- Job: closes the gap between the shell and top cover of a small toy robot, and brings the light of lamps inside to both outer sides.
- Datum: body's middle; z = 0 at the shell's rim, front toward -y.
- Shell rim at z = 0 and cover rim at z = 2.2: both 60 mm square, corners R9.5, sides in two facets 1 degree off square, walls 1.6 thick. The band must locate both.
- Lamps on a board whose top is at z = -3.4: x = ±21.5, y = ±7.5 and ±21. A charge lamp at y = 24 on each side.
- Keep clear: sockets and button at the rear, up to z = -0.1, from x = -19.2 to 20; screw posts reaching x = ±19.4 and y = 26.3; a flat cable at y = -26.
- Load: clamped by four screws; a child may lean on the cover with 110 N.
- 20,000 a year, indoors.

The light starts below the band, pointing up, and has to leave sideways. I mould the band in clear polycarbonate. A pipe 1.8 mm thick and 3 mm long at its root hangs to z = -2 over each lamp; the rearmost is 6 mm long and also covers the charge lamp. Above the pipes a 45 degree face runs along each side. Polycarbonate reflects totally beyond about 39 degrees, so the face turns upright light, which meets it at 45, without a coating. Light that leans inward by more than 6 degrees leaks through, up to a third of a bare lamp's; the rest is enough for a glow. The mould is polished except at the rim, which is frosted to spread the light. It parts at z = 0. The pipes, the rim, the upright walls of the opening and the inner sides and cut ends of the lips would scuff on their way out if they had no draft; they have 1 degree, at most 0.04 mm a side.

Lips 1.3 mm high enter shell and cover with 0.1 mm of play, so the clamped band needs no fastening of its own. The lower lip is left out at the rear, where the sockets stand. The opening is 41.2 x 53.6 mm at its narrowest and clears posts and cable. A pin gate sits on the upper face, inside the lip and between two lamps, where nobody sees it.

The part in build123d (millimetres):

```python
"""Light band. A clear light guide with a frosted rim.

Here z counts from the ground: the brief's z = 0, the shell's rim, is at BAND_Z.
"""

import math
from build123d import *

WALL = 1.6
RIB = 1  # lips
PLAY = 0.1  # round what only locates
BODY = 60
CORNER = 9.5
FACET = 1
BAND_Z = 56.1
COVER_Z = 58.3
LIP_H = 1.3
LAMP_X, LAMP_ROW = 21.5, [-21, -7.5, 7.5, 21]  # four a side
CHARGE_LAMP_Y = 24  # one in each rear corner
PIPE_T, PIPE_L, PIPE_Z = 1.8, 3, 54.1  # a light pipe of the band hangs over each lamp
BAND_DRAFT = 1  # degrees, either way from the mould's parting line at BAND_Z
BAND_SLOPE = math.tan(math.radians(BAND_DRAFT))


def plan(inset, z, ends=None, corners=None):
    """The body's outline at height z, drawn in by inset."""
    side, reach = BODY / 2 - inset, BODY / 2 - (ends or inset)
    corner = side - reach * math.tan(math.radians(FACET))
    with BuildSketch(Plane.XY.offset(z)) as outline:
        Polygon((side, 0), (corner, reach), (-corner, reach), (-side, 0), (-corner, -reach), (corner, -reach), align=None)
        for end, radius in zip((0, -1), corners or (CORNER - inset,) * 2):
            fillet(outline.vertices().group_by(Axis.Y)[end], radius)
    return outline.sketch


def oblong(x0, x1, y0, y1, z, radius=0):
    with BuildSketch(Plane.XY.offset(z)) as shape:
        with Locations(((x0 + x1) / 2, (y0 + y1) / 2)):
            Rectangle(abs(x1 - x0), abs(y1 - y0))
        if radius:
            fillet(shape.vertices(), radius)
    return shape.sketch


def band_opening(half, z):
    far = BODY / 2 - WALL - PLAY - RIB - 0.5 + (z - BAND_Z) * BAND_SLOPE
    return oblong(-half, half, -far, far, z, half - LAMP_X + 3)


lip, near, far = WALL + PLAY, LAMP_X - PIPE_T / 2, LAMP_X + PIPE_T / 2
with BuildPart() as band:
    extrude(plan(0, BAND_Z), COVER_Z - BAND_Z, taper=BAND_DRAFT)
    extrude(plan(lip, COVER_Z), LIP_H, taper=5)
    extrude(plan(lip, BAND_Z), -LIP_H, taper=5)
    for z, way in ((COVER_Z, 1), (BAND_Z, -1)):
        extrude(plan(lip + RIB + 2 * PLAY, z + way * LIP_H), -way * LIP_H, taper=BAND_DRAFT, mode=Mode.SUBTRACT)  # from tip to root
    extrude(oblong(-LAMP_X, LAMP_X, 0, BODY / 2, BAND_Z - LIP_H), LIP_H, taper=BAND_DRAFT, mode=Mode.SUBTRACT)  # clears the rear sockets
    # A polished 45 degree face along each side turns the pipes' light outward; each lamp's fans out over 18 mm of rim
    foot = COVER_Z - PIPE_T
    loft([band_opening(near, BAND_Z), band_opening(near + (foot - BAND_Z) * BAND_SLOPE, foot), band_opening(far, COVER_Z)], ruled=True, mode=Mode.SUBTRACT)
    for side in (-1, 1):
        for first, last in zip(LAMP_ROW, LAMP_ROW[:-1] + [CHARGE_LAMP_Y]):
            extrude(oblong(side * near, side * far, first - PIPE_L / 2, last + PIPE_L / 2, BAND_Z), PIPE_Z - BAND_Z, taper=BAND_DRAFT)

result = band.part
```
